Between two bulkheads in a fast boat's bow, the keel needs a stiffener against slamming. The bulkheads are 1,160 mm apart. Measured from the inside of the keel at the forward one, the keel has dropped 234 mm at the after one, along an arc of 15.84 m radius. The forward bulkhead has a bonding flange on the keel, 50 mm long and 8 mm thick. Slamming loads the stiffener with 15 kN per metre. Water that gathers on either side must reach a single drain beside the keel at the after bulkhead. The compartment is closed and wet with salt water, and the yard builds 12 boats a year.

The load comes from below along a curved keel, so a web on edge, cut to that curve, carries it with least material. A CNC router cuts the 15.84 m arc at no extra cost, and leaves a clean edge to bond, which a laser would char. The material is 10 mm phenolic laminate, bonded to keel and bulkheads.

The top edge is level, 95 mm above the keel at the front, which makes the web 329 mm deep at the back. At mid-span it is 224 mm deep. There 15 × 1.16² / 8 = 2.5 kN m gives 30 MPa.

At the front, a notch 60 mm long lifts the web over the bulkhead's flange. It leaves 73 mm of depth, which is the weakest place: 8.7 × 0.06 − 15 × 0.06² / 2 = 0.5 kN m gives about 56 MPa there, without counting the hull's help. A limber hole 36 mm wide and 24 mm high, centred 60 mm from the after end, lets water cross to the drain at the lowest place.

The model, in FreeCAD:

```python
"""Bow keelson, drawn lying flat: x runs aft from the forward bulkhead and y runs up. The inside of the keel at that bulkhead is at y = 855."""

from math import sqrt

import FreeCAD as App
import Part
from FreeCAD import Vector

HULL_WALL = 14
PANEL = 10
KEEL_Z = 400
FOREFOOT_RADIUS, FOREFOOT_Y = 15850, 4500
COLLISION_Y = 780
BOW_BULKHEAD_Y = 1950
BOND_FLANGE = 50
LIMBER_D = 36
BOW_WEB_Z = 950


def block(xs, ys, zs, radius):
    """A box with its upright edges rounded."""
    (x0, x1), (y0, y1), (z0, z1) = xs, ys, zs
    box = Part.makeBox(x1 - x0, y1 - y0, z1 - z0, Vector(x0, y0, z0))
    upright = [e for e in box.Edges if e.BoundBox.ZLength > (z1 - z0) / 2]
    return box.makeFillet(radius, upright)


def stringer_foot(y):
    radius = FOREFOOT_RADIUS - HULL_WALL
    return KEEL_Z + HULL_WALL + radius - sqrt(radius**2 - min(y - FOREFOOT_Y, 0) ** 2)


def stringer(y0, y1, top):
    """A stringer's web between two bulkheads, on the bottom, with a limber hole that lets the bilge drain."""
    length = y1 - y0
    fore, middle, aft = [Vector(x, stringer_foot(y0 + x), 0) for x in (0, length / 2, length)]
    keel = Part.Arc(fore, middle, aft).toShape()
    sides = Part.makePolygon([aft, Vector(length, top, 0), Vector(0, top, 0), fore])
    profile = Part.Face(Part.Wire([keel] + sides.Edges))
    web = profile.extrude(Vector(0, 0, PANEL))

    limber = y1 - 60
    x = limber - y0
    hole = block((x - LIMBER_D / 2, x + LIMBER_D / 2), (0, stringer_foot(limber) + 24), (-1, PANEL + 1), 12)
    return web.cut(hole)


web = stringer(COLLISION_Y + PANEL, BOW_BULKHEAD_Y, BOW_WEB_Z)
flange = BOND_FLANGE + 10
web = web.cut(block((-flange, flange), (0, stringer_foot(COLLISION_Y) + 2 * PANEL), (-1, PANEL + 1), 10))

result = web
Part.show(result)
```
